As a breaker truck rolls into its cubicle, this rail on its right side works the cubicle's shutter linkage; 600 are needed a year. Sizes are x back from the middle pole's axis, y out from the truck's middle plane and z up from the floor. The linkage rides on a ledge at z 324, from y 496 to 535, between x -200 and 225. A shutter pin is screwed on with M8 at x 284, z 302, its foot at y 500. The truck's flat side is at y 420. It offers M8 bolts at x -160 and 90, z 228, and M10 spacers ending at y 496 at the same x, z 298. A 40 mm access hole in that side, at x -108, z 196, must stay free. Hands touch the rail's edges.

One folded sheet can do the work of wall bracket, web and ledge, so I laser-cut 4 mm mild steel and give it three bends. A leg lies on the truck's side, a shelf steps out to y 496, a web rises past the spacers, and a flange at z 324 forms the ledge.

The flange ends at x 225, where the ledge is no longer needed. The web runs on to x 308 and carries the shutter pin. A relief 4 mm wide at the flange's end, reaching 10 mm below the ledge, lets the bend stop there without tearing.

The leg reaches down to z 205, which would cover the top of the access hole, so the same 40 mm circle is cut out of its lower edge. Holes of 9 and 11 mm give the bolts play. The outer edges are broken by 0.3 mm for the hands, and the rail is powder-coated. That break alone would leave each outer corner of the outline with a sharp edge, 4 mm long, through the sheet's thickness, and the ledge's two stand furthest out. So the laser rounds all eight corners by 3 mm, including the two where the access hole cuts the leg's lower edge.

CAD program (FreeCAD, mm):

```python
"""Near rail, on the truck's right side, where y is negative here; it is drawn on the left side and mirrored."""

import FreeCAD as App
import Part
from FreeCAD import Vector

EDGE_BREAK = 0.3  # on cut edges that a hand meets; sheets that are too large for the tumbler are brushed at the bench
HALF = 420
SHEET = 4
RAIL_X, RAIL_FLANGE_END = (-200, 308), 225
RAIL_WEB, RAIL_EDGE, RAIL_LEG_Z, RAIL_SHELF_Z, RAIL_TOP_Z = 496, 535, 205, 263, 324
RAIL_SPACERS, RAIL_LEG_BOLTS = [(x, 298) for x in (-160, 90)], [(x, 228) for x in (-160, 90)]
SHUTTER_PIN_AT = (284, 302)
CAM = (-108, 196)
SHAFT_ACCESS = 40

INNER, OUTER = SHEET, 2 * SHEET  # bend radii
CORNER = 3  # radius of the outline's outer corners, for the hands
WEB_TOP_Z = RAIL_TOP_Z - 2  # beyond the flange
RELIEF_Z = RAIL_TOP_Z - 2.5 * SHEET


def outline(corners, x):
    """A closed outline at x through square corners (y, z, radius)."""
    points = [Vector(x, y, z) for y, z, radius in corners]
    ends, arcs = [], []
    for i, b in enumerate(points):
        radius = corners[i][2]
        to_a = (points[i - 1] - b).normalize()
        to_c = (points[(i + 1) % len(points)] - b).normalize()
        start, end = b + to_a * radius, b + to_c * radius
        ends.append((start, end))
        if radius:
            inward = to_a + to_c
            middle = b + inward * radius - Vector(inward).normalize() * radius
            arcs.append(Part.Arc(start, middle, end).toShape())
        else:
            arcs.append(None)
    edges = []
    for i, (start, end) in enumerate(ends):
        if arcs[i]:
            edges.append(arcs[i])
        edges.append(Part.makeLine(end, ends[(i + 1) % len(ends)][0]))
    return Part.Face(Part.Wire(edges))


def drill(d, places):
    """Cylinders along y at places (x, z), right through the rail."""
    return [Part.makeCylinder(d / 2, RAIL_EDGE, Vector(x, 0, z), Vector(0, 1, 0)) for x, z in places]


def outer_corners(part):
    """The edges through the sheet's thickness at the outline's outer corners."""
    edges = []
    for edge in part.Edges:
        a, b = edge.Vertexes[0].Point, edge.Vertexes[-1].Point
        through = abs(a.x - b.x) < 1e-4 and abs(edge.Length - SHEET) < 1e-4
        # the relief's two corners turn inward, and stay
        if through and (abs(a.y - RAIL_EDGE) < 1e-4 or any(abs(a.z - z) < 1e-4 for z in (RAIL_LEG_Z, WEB_TOP_Z))):
            edges.append(edge)
    return edges


def cut_edges(part):
    """The edges of the sheet's outline, on both of its faces and round its bends."""
    edges = []
    for edge in part.Edges:
        if len(edge.Vertexes) != 2:  # drilled holes
            continue
        a, b = [vertex.Point for vertex in edge.Vertexes]
        if abs(a.x - b.x) < 1e-4:
            # all but the short edges through the sheet's thickness
            if abs(edge.Length - SHEET) > 1e-4:
                edges.append(edge)
        elif abs(a.y - RAIL_EDGE) < 1e-4 or any(abs(a.z - z) < 1e-4 for z in (RAIL_LEG_Z, RELIEF_Z, WEB_TOP_Z)):
            # lengthwise, without the bend lines
            edges.append(edge)
    return edges


def make_far_rail():
    first = [(HALF, RAIL_LEG_Z, 0), (HALF, RAIL_SHELF_Z, OUTER), (RAIL_WEB, RAIL_SHELF_Z, INNER)]
    second = [
        (RAIL_WEB + SHEET, RAIL_SHELF_Z - SHEET, OUTER),
        (HALF + SHEET, RAIL_SHELF_Z - SHEET, INNER),
        (HALF + SHEET, RAIL_LEG_Z, 0),
    ]
    flange = [
        (RAIL_WEB, RAIL_TOP_Z, OUTER),
        (RAIL_EDGE, RAIL_TOP_Z, 0),
        (RAIL_EDGE, RAIL_TOP_Z - SHEET, 0),
        (RAIL_WEB + SHEET, RAIL_TOP_Z - SHEET, INNER),
    ]
    web_end = [(RAIL_WEB, WEB_TOP_Z, 0), (RAIL_WEB + SHEET, WEB_TOP_Z, 0)]

    flanged = outline(first + flange + second, RAIL_X[0]).extrude(Vector(RAIL_FLANGE_END - RAIL_X[0], 0, 0))
    plain = outline(first + web_end + second, RAIL_FLANGE_END).extrude(Vector(RAIL_X[1] - RAIL_FLANGE_END, 0, 0))
    part = flanged.fuse(plain).removeSplitter()

    relief = Part.makeBox(SHEET, RAIL_EDGE - HALF, RAIL_TOP_Z - RELIEF_Z, Vector(RAIL_FLANGE_END, HALF, RELIEF_Z))  # bend relief
    holes = drill(11, RAIL_SPACERS)
    holes += drill(9, RAIL_LEG_BOLTS)
    holes += drill(9, [SHUTTER_PIN_AT])
    holes += drill(SHAFT_ACCESS, [CAM])
    part = part.cut([relief] + holes).removeSplitter()
    part = part.makeFillet(CORNER, outer_corners(part))
    return part.makeChamfer(EDGE_BREAK, cut_edges(part))  # runs on round the corners


far = make_far_rail()

result = far.mirror(Vector(0, 0, 0), Vector(0, 1, 0))
Part.show(result)
```
